- The part closes the connector box on a robot's cast base and carries its electrical socket, an air union and a grease outlet.
- Datum: the base's foot face and its middle plane, seen from outside.
- Opening: 160 wide, from 31 to 129 mm high. The machined rim round it is about 194 wide, from 14 to 147 mm high.
- Threads in the rim: M5 at 88 mm left and right, 23 and 137 mm high. A flat seal, 1 mm thick when fitted, lies on the rim.
- Socket, size 16B: centre 14 right, 100 high; cut-out 86 × 35, four M4 screws at 103 × 32.
- Unions with M16 × 1 thread: 66 left, 92 and 52 high.
- Load: 200 N pull on the plug.
- The joint must keep out spray, to IP54.
- Fittings should be changeable from outside. 150 a year.

Fittings that change from outside can't rely on loose nuts behind the plate, so the plate itself must hold the threads. At 4.76 mm it gives nearly seven turns of M4 for the socket and nearly five of M16 × 1 for each union. Thin sheet would need nuts or inserts.

It is laser-cut from 6061-T6 with the socket's cut-out, drilled and tapped in a jig, tumbled and painted. The outline is 192 × 130 mm with 6 mm corners, just inside the machined rim, so it covers the seal and leaves no ledge that catches a sleeve. Four Ø5.5 holes take the M5 screws.

Across the cut-out and the upper union, 192 − 86 − 16 = 90 mm of width carries the pull between screw rows 114 mm apart: 200 × 114 / 4 / 340 mm³ ≈ 17 MPa. The long spans between screws leave the seal's pressure uneven, so the spray test should look at mid-edge.

The model, in CadQuery:

```python
"""Connector plate."""

import cadquery as cq

THIN_PLATE = 4.76
CLEAR = {3: 3.4, 4: 4.5, 5: 5.5, 6: 6.6, 8: 9, 10: 11, 12: 13.5}
UNION_THREAD = 16
SOCKET_CUTOUT, SOCKET_SCREWS = (86, 35), (103, 32)  # size 16B industrial housing
BASE_PARTING = 12
BOX_W = 198
BOX_TOP = 148
BOX_WINDOW = (160, 98)
BOX_MID = 80
ARM_SOCKET, AIR_INLET, GREASE_OUTLET = (14, 100), (-66, 92), (-66, 52)


def corners(x, y, at=(0, 0)):
    return [(at[0] + sx * x, at[1] + sy * y) for sx, sy in ((1, 1), (-1, 1), (-1, -1), (1, -1))]


PLATE_POINTS = corners(BOX_WINDOW[0] / 2 + 8, BOX_WINDOW[1] / 2 + 8, (0, BOX_MID))
PLATE_SOCKET = corners(SOCKET_SCREWS[0] / 2, SOCKET_SCREWS[1] / 2, ARM_SOCKET)
PLATE_PORTS = [AIR_INLET, GREASE_OUTLET]

socket_cutout = (
    cq.Workplane("XY")
    .center(*ARM_SOCKET)
    .rect(*SOCKET_CUTOUT)
    .extrude(THIN_PLATE)
    .edges("|Z")
    .fillet(2)
)

result = (
    cq.Workplane("XY")
    .center(0, (BASE_PARTING + BOX_TOP) / 2)
    .rect(BOX_W - 6, BOX_TOP - BASE_PARTING - 6)
    .extrude(THIN_PLATE)
    .edges("|Z")
    .fillet(6)
    .cut(socket_cutout)
    .faces(">Z")
    .workplane(origin=(0, 0, 0))
    .pushPoints(PLATE_POINTS)
    .hole(CLEAR[5])
    .pushPoints(PLATE_SOCKET)
    .hole(4)
    .pushPoints(PLATE_PORTS)
    .hole(UNION_THREAD)
)
```
